- This piece joins a walking robot's ankle to the servo that rolls its foot. Ten a year, two a robot.
- Datum: the roll axis, along y, backward positive; z up.
- Above: ankle fork with a flat underside at z = 18 and M2 clearance holes at x ±8, y ±3.5.
- Front: servo horn, 16 mm across, face at y = -19.3, M2 threads on a 12 mm circle at 45°, centre screw M2.5.
- Rear: a pivot sleeve is clamped against y = 30 by an M2 screw on the axis.
- Between them stands the servo, fixed to the foot: z ±7, y -11.8 to 17.2, x -7 to 23, or the mirror image on the other foot.
- The foot's top sheet is at z = -9.5 and may be slotted; the sole below it is at z = -13.5.
- Loads: 13 N body weight, 0.8 N m stall torque. Roll ±30°.

The foot rolls together with its servo and is held front and rear, so the bracket straddles the servo like a bridge. It is 2 mm 5052-H32, laser-cut and folded: the fork's four screws and the pivot screw all thread into it. Being symmetric about x = 0, one piece serves both feet.

Its width of 22 mm follows from the roll. At 30° the underside's edge comes down to 16 cos 30° - 11 sin 30° = 8.4 mm, and the servo's top is at 7, so 1.4 mm remains.

The top slopes down to the front plate. Only the two lower horn screws are used. They sit 12 sin 45° = 8.5 mm apart, and the centre screw has play and doesn't help. At stall each takes 0.8 N m / 8.5 mm = 94 N, or 24 MPa on the hole's wall, which the sheet bears easily. As these two alone carry the torque, their holes are a close 2.1 mm.

The front plate's lower corners are rounded by 2.5 mm. At full roll they dip to z = -11.5, through a slot in the foot, and still clear the sole by 2 mm.

The model, in CadQuery:

```python
"""Ankle bracket. Straddles the ankle roll servo, about whose axis it is drawn. It is narrow enough for the ankle to roll 30 degrees."""

import cadquery as cq

B = 2  # frames, clamps and all that is tapped: one diameter of M2 thread, tightened to 0.15 N m
TAPPED = 2.0
FITTED = 2.1
CENTRE_PLAY = 0.2  # round a horn's centre screw
SPLINE_SCREW = 2.5  # the thread of the spline's centre screw
HORN_PCD = 12
HORN_EAR = 8.5
ANKLE_L = 34
FORK_DROP = 16
ANKLE_SCREWS = [(x, y) for x in (-8, 8) for y in (-3.5, 3.5)]
ANKLE_W, ANKLE_HORN_Y, ANKLE_BACK, ANKLE_BROW = 22, -19.3, 30, 12  # the bracket round the ankle roll servo

half, top, face, foot = ANKLE_W / 2, ANKLE_L - FORK_DROP, ANKLE_HORN_Y - B, 5

# The bent sheet, open at the sides and below
bracket = (
    cq.Workplane("YZ", origin=(-half, 0, 0))
    .polyline([(ANKLE_BACK, foot), (ANKLE_BACK, top), (face + 9, top), (face, ANKLE_BROW), (face, foot)])
    .close()
    .extrude(ANKLE_W)
    .edges("|X and (not <Z)")
    .fillet(2 * B)
    .faces("|X or <Z")
    .shell(-B)
    .faces(">Z")
    .workplane(origin=(0, 0, 0))
    .pushPoints(ANKLE_SCREWS)
    .hole(TAPPED, B)
)

# The front leg, which is screwed to the horn
horn_leg = (
    cq.Workplane("XZ", origin=(0, ANKLE_HORN_Y, 0))
    .polyline([(half, -HORN_EAR + 0.5), (half, foot), (-half, foot), (-half, -HORN_EAR + 0.5)])
    .close()
    .extrude(B)
    .edges("|Y and <Z")
    .fillet(2.5)
    .faces("<Y")
    .workplane(origin=(0, 0, 0))
    .hole(SPLINE_SCREW + CENTRE_PLAY)
    .polarArray(HORN_PCD / 2, 225, 90, 2, fill=False)
    .hole(FITTED)
)

# The back leg, tapped on the roll axis
back_leg = (
    cq.Workplane("XZ", origin=(0, ANKLE_BACK, 0))
    .polyline([(4.5, -7), (half, 3), (half, foot), (-half, foot), (-half, 3), (-4.5, -7)])
    .close()
    .extrude(B)
    .edges("|Y and (not (<Z or >Z))")
    .fillet(3)
    .edges("|Y and <Z")
    .fillet(4)
    .faces("<Y")
    .workplane(origin=(0, 0, 0))
    .hole(TAPPED)
)

result = bracket.union(horn_leg).union(back_leg)
```
